- 744,000 a year; 248 of them, pressed onto a shaft, make a servo motor's rotor core 124 mm long.
- Shaft: seat 30.05 across, of non-magnetic steel, so the magnets' flux must return through these sheets. A keyway 6 wide has its floor 13.0 from the axis.
- Magnets: ten round the core, each 14 wide with parallel sides, an inner face of radius 26.1 and 2.9 thick. They are glued on with 0.1 mm of adhesive and need locating while it cures.
- Peak torque of 37.5 N m passes from magnets to shaft, 0.15 N m to a sheet.
- Speed up to 6,000 rpm.
- The core runs dry, inside sealed covers.

The shaft carries no flux, so the ring itself must. From the 30 mm bore to the 52 mm rim there are 11 mm of iron. Varnished M400-50A strip, 0.5 mm thick, goes through a progressive die, which this quantity easily pays for.

The rim leaves the magnets their 0.1 mm of adhesive. Ten nibs, 1.8 wide and 0.8 high, stand between them. The gap between two magnets is about 2.2 mm at its narrowest, so each has some 0.2 mm to settle, yet none can slide round before the glue sets.

The bore is 0.05 mm smaller than the seat and grips it. A tab 5.8 mm wide in the keyway makes sure of the torque: 0.15 N m at a radius of about 14 mm is only 11 N. It also lines up the nibs of all the sheets.

The part in CadQuery (millimetres):

```python
"""Rotor lamination."""

import cadquery as cq

SHEET = 0.5
POLES = 10
ROTOR_CORE_D = 52
CORE_SEAT = 30
NIB_W, NIB_H, NIB_R = 1.8, 0.8, 0.3
KEYWAY_W = 6
KEYWAY_DEPTH = 2
TAB_PLAY = 0.2
TAB_R = 0.6


def rotor_rim():
    """The core's outline: a nib between each two magnets."""
    nibs = (
        cq.Workplane("XY")
        .polarArray(ROTOR_CORE_D / 2, 180 / POLES, 360, POLES)
        .rect(2 * NIB_H, NIB_W)
        .extrude(SHEET)
        .edges("|Z")
        .fillet(NIB_R)
    )
    return cq.Workplane("XY").circle(ROTOR_CORE_D / 2).extrude(SHEET).union(nibs)


seat = cq.Workplane("XY").circle(CORE_SEAT / 2).extrude(SHEET)
tab = (
    cq.Workplane("XY")
    .center(0, CORE_SEAT / 2)
    .rect(KEYWAY_W - TAB_PLAY, 2 * (KEYWAY_DEPTH - TAB_PLAY))
    .extrude(SHEET)
    .edges("|Z")
    .fillet(TAB_R)
)

result = rotor_rim().cut(seat).union(tab)
```
